The test port's adapter lifts off for cleaning. Inside it we need the part that grips an SC plug and carries the split sleeve that lines up the two ferrules. The sleeve must come away with the adapter and never fall out.

Take Z 0 at the port's top face, outward positive. The port has a 4.8 mm bore down to Z -5.2, and its 2.5 mm ferrule ends at Z 1.5. The sleeve is 3.2 x 11.4 mm, centred on that end, and must float slightly.

The adapter offers a pocket in its underside, 11.6 x 6.6 and 1.05 deep. Above that its cavity is 10.8 mm wide over a 4 mm strip and 10 mm wide over 5.7 mm, up to Z 12.5. The plug catches on hooks at Z 8.5, standing 5.2 apart, and forces them to 7.4 as it enters. Its spring then pulls on them with about 10 N.

Latches that spring thousands of times and slide on plastic suggest acetal, injection-moulded in one piece with the sleeve's holder.

Each arm is 1 mm thick, 3.4 wide and bends over 7.5 mm. Moving 1.1 mm strains it by 3 x 1 x 1.1 / (2 x 7.5²) = 2.9 %, brief enough for acetal. The plug's 10 N, shared by two arms and acting about 0.9 mm off their centre, gives about 9 MPa, and about 12 MPa just under the hook, where the arm thins to 0.8 mm. The hooks are 5.2 mm wide, with sloping tops that the plug pushes apart.

The spread arms tilt by 3 x 1.1 / (2 x 7.5) = 0.22, so their tops, 2 mm above the catch, move 1.1 + 2 x 0.22 = 1.54 mm. Arms' backs that ended 4.1 mm off centre would reach 5.64 mm, and hooks' ends 1 mm thick, with their backs at 3.6 mm, would reach 5.14 mm. Both would hit the adapter, whose cavity, with its draft, ends at about 5.5 and 5.1 mm. So the arms' backs slope from 4.35 mm off centre at Z 7.5 to 3.8 mm at the top, and reach 5.34 mm. The hooks' overhanging ends are 0.8 mm thick, with their backs 3.4 mm off centre. They end 1.7 mm above the catch, move 1.1 + 1.7 x 0.22 = 1.47 mm and reach 4.87 mm. This leaves gaps of about 0.15 mm behind the arms and 0.2 mm behind the hooks' ends.

The holder is a 4.7 mm tube, which centres the adapter in the port's bore. Its 3.3 mm bore leaves the sleeve 0.1 mm on diameter and 0.2 mm at each end. The sleeve goes in from below, and the tube's end is then heat-staked into a 0.6 mm lip.

The base, 11.4 x 6.4 x 1 mm, fills the adapter's pocket. Four small ribs crush by 0.1 mm to keep it there.

The model, in CadQuery:

```python
"""Latch insert."""

import cadquery as cq

PORT_H = 6
FERRULE_D = 2.5
OPTICAL_Z = 7.5
SLEEVE_L = 11.4
SLEEVE_BORE = 3.3
SLEEVE_PLAY = 0.2
SLEEVE_LIP = 0.6
SC_LATCH = 7
SC_JAWS = 5.2
SC_HOLDER = 4.7
LATCH_W = 3.4
LATCH_HEAD = 5.2
INSERT = (11.4, 6.4, 1)
SLEEVE_SEAT = OPTICAL_Z - SLEEVE_L / 2
staked = True

catch, jaw = OPTICAL_Z + SC_LATCH - PORT_H, SC_JAWS / 2
low, top = SLEEVE_SEAT - SLEEVE_PLAY - PORT_H, SLEEVE_SEAT + SLEEVE_L + SLEEVE_PLAY - PORT_H

# the arms' backs slope, to clear the adapter when the plug spreads them
latch = (
    cq.Workplane("XZ")
    .polyline([(jaw + 0.75, 0), (jaw + 1.75, 0), (jaw + 1.75, catch - 1), (jaw + 1.2, catch + 2), (jaw + 1, catch + 2), (jaw + 0.75, catch + 1.625)])
    .close()
    .extrude(LATCH_W / 2, both=True)
)
# square hooks, which the plug's grip lifts by their overhanging ends
hook = (
    cq.Workplane("XZ")
    .polyline([(jaw, catch), (jaw + 0.8, catch), (jaw + 0.8, catch + 1.7), (jaw, catch + 0.5)])
    .close()
    .extrude(LATCH_HEAD / 2, both=True)
)
latches = latch.union(hook).mirror("YZ", union=True)

# crush ribs keep it in the adapter
ribs = (
    cq.Workplane("XY")
    .rarray(INSERT[0] - 0.9, INSERT[1] - 0.4, 2, 2)
    .circle(0.4)
    .extrude(INSERT[2])
)

# the holder centres the adapter in the port; its end is heat-staked over the sleeve
end = low - SLEEVE_LIP - (0 if staked else 0.2)
holder = cq.Workplane("XY", origin=(0, 0, end)).circle(SC_HOLDER / 2).extrude(top + 0.8 - end)
start = low if staked else end
sleeve = cq.Workplane("XY", origin=(0, 0, start)).circle(SLEEVE_BORE / 2).extrude(top - start)
ferrule = cq.Workplane("XY", origin=(0, 0, end - 1)).circle(FERRULE_D / 2 + 0.1).extrude(top - end + 3)

result = (
    cq.Workplane("XY")
    .box(*INSERT, centered=(True, True, False))
    .union(latches)
    .union(ribs)
    .union(holder)
    .cut(sleeve)
    .cut(ferrule)
)
```
